This shaft joins motor, gear and brake in a robot joint and turns at up to 3,100 rpm. A Ø22 cable tube runs through it and hardly turns. Positions are in mm from the gear end:

- 0 to 7: ball bearing, bore 30
- 7.8 to 17.5: the gear's wave generator, bore 32, pressed on
- 33.5 to 40.5: ball bearing, bore 30, which holds the shaft both ways
- 42 to 46: lip seal for Ø30
- 51 to 73: motor rotor, bore 29, bonded
- 81.4 to 95.9: brake clutch, a stack for a Ø28 shaft. Its plates must turn with the shaft yet slide along it, and its spring pushes outward with 300 N.
- 96.5 to 100: code ring, bore 28

The motor gives 1.6 N m, and the clutch slips at 3.1 N m at most. Gear grease lies on one side of the seal. 1,800 a year.

Torque is small here; the fits and the order of assembly shape the part. The highest point is a Ø33.8 collar between wave generator and rear bearing. From it the diameters only fall: 32 and 30 toward the gear, 30, 29.9, 29 and 28 toward the brake. So every piece goes on from its own end, and none has to be pressed along another's seat.

The seal's seat, from 41.1 to 49.5, is ground to Ø29.9, which the rear bearing passes freely and a Ø30 seal still accepts. If it were as thick as the bearing's, Ø30.01, the bearing could score the track on which the lip runs, and grease would then reach the brake clutch. The lip also needs a way up from the rotor's seat: a 0.15 chamfer would start at Ø29.6, while the free lip measures about Ø29.4 and would catch on the square face below. So a taper runs from Ø29.9 at 49.5 down to Ø29 at 51. That leaves the rotor no shoulder to stop at, so a jig holds its outer end 27 mm from the shaft's brake end while the bond sets.

The collar stops the rear bearing on one side, and a groove for a spiral ring holds it on the other. A second groove takes the clutch spring's 300 N.

Two flats, 26 mm across, drive the clutch plates and let them slide. A keyway would cut too deep: the Ø23 bore, which clears the cable tube by 0.5 mm all round, leaves only 1.5 mm of wall under the flats.

It is turned from 42CrMo4 and hardened, because the seal lip rubs on it and the bearings are pressed on. The seats are ground afterwards.

The model, in CadQuery:

```python
"""Large motor shaft. z runs along its axis toward the brake; the gear end, from which positions are counted, lies at z = -78."""

import math
import cadquery as cq

PLAY = 0.02  # off the radius of spigots and bonded seats
GRIP, BEARING_GRIP = 0.015, 0.006  # on the radius of a pressed seat
SHAFT_EDGE = 0.15
SEAL_RELIEF, SEAL_TAPER = 0.05, 1.5  # off the radius of the seal's seat, so that the rear bearing passes it, and the length that leads the lip up
CLIP = 0.6
CLIP_GROOVE = 0.7
CLIP_DEPTH = 0.35
DISC = 3
RATCHET = 2
CLUTCH_Z, PRELOAD, CLUTCH_SPRING, PAD, CODE_RING = 0.4, 1.5, 6, 1, 3.5
RATCHET_Z = CLUTCH_Z + 2 * PRELOAD + CLUTCH_SPRING + PAD
CLUTCH_TOP = RATCHET_Z + RATCHET + PAD + PRELOAD
MOTOR_RING_Z = CLUTCH_TOP + CLIP


class Large:
    """The module of J1, J2 and J3."""

    face = -80
    flange = 9
    spline = 11
    bearing, ring_r, rear_bearing = (15, 21, 7), (16.9, 19.2), -44.5
    stack = (-27, -5)
    tube_r, cam_r, flats = 11, 16, 26
    deck = 0

    seat = face + flange  # the circular spline stands here
    front_bearing = seat - bearing[2]
    tail_r = bearing[0] - 1  # of the motor shaft under clutch and code ring
    brake = deck + DISC


def broken(points):
    """An outline with a chamfer at each corner that has a third number."""
    out = []
    for k, p in enumerate(points):
        if len(p) == 2:
            out.append(p)
            continue
        for q in (points[k - 1], points[(k + 1) % len(points)]):
            share = p[2] / math.dist(p[:2], q[:2])
            out.append((p[0] + (q[0] - p[0]) * share, p[1] + (q[1] - p[1]) * share))
    return out


def half_section(points):
    """The half section of a round piece, from its corners (radius, z)."""
    return cq.Workplane("XZ").polyline(broken(points)).close()


def ring_section(inner, outer, low, high):
    return half_section([(inner, low), (outer, low), (outer, high), (inner, high)])


def clip_seats(j):
    """Groove radius, the way out of it, and the underside of each retaining ring: on both rings of the rear bearing, and over the clutch."""
    inner, outer, width = j.bearing
    return {"shaft": (inner - CLIP_DEPTH, 1, j.rear_bearing + width), "bore": (outer + CLIP_DEPTH, -1, j.rear_bearing - CLIP),
            "clutch": (j.tail_r - CLIP_DEPTH, 1, j.brake + CLUTCH_TOP)}


def clip_groove(j, seat):
    """Its radius and its two flanks. The ring bears on the flank away from what it holds."""
    r, out, z = clip_seats(j)[seat]
    low = z + CLIP - CLIP_GROOVE if out > 0 else z
    return r, low, low + CLIP_GROOVE


def cut_clip_groove(piece, j, seat):
    r, low, high = clip_groove(j, seat)
    return piece.cut(ring_section(r, r + clip_seats(j)[seat][1], low, high).revolve(360, (0, 0, 0), (0, 1, 0)))


def shaft_steps(j):
    """Radius, start and end of the seats for front bearing, wave generator, collar, rear bearing, seal, rotor, and clutch with code ring."""
    r = j.bearing[0]
    radii = (r + BEARING_GRIP, j.cam_r + GRIP, j.ring_r[0], r + BEARING_GRIP, r - SEAL_RELIEF, r - 0.5 - PLAY, j.tail_r - PLAY)
    ends = (j.front_bearing, j.seat, j.seat + j.spline - 0.5, j.rear_bearing, j.rear_bearing + j.bearing[2], j.stack[0], j.brake + CLUTCH_Z, j.brake + MOTOR_RING_Z + CODE_RING)
    return list(zip(radii, ends, ends[1:]))


j = Large

steps = shaft_steps(j)
_, shoulder, end = steps[-1]
corners = [p for r, low, high in steps for p in ((r, low), (r, high))]
corners[9] = (corners[9][0], corners[9][1] - SEAL_TAPER)  # the seal's seat ends early and tapers down to the rotor's
corners = [(*p, SHAFT_EDGE) if k in (0, 2, 13) else p for k, p in enumerate(corners)]
piece = half_section([(j.tube_r + 0.5, steps[0][1]), *corners, (j.tube_r + 0.5, end)]).revolve(360, (0, 0, 0), (0, 1, 0))
for seat in ("shaft", "clutch"):
    piece = cut_clip_groove(piece, j, seat)
piece = piece.cut(
    cq.Workplane("XY", origin=(0, 0, shoulder))
    .pushPoints([(side * (j.flats / 2 + 1), 0) for side in (-1, 1)])
    .box(2, 2 * j.cam_r, end - shoulder, centered=(True, True, False))
)

result = piece
```
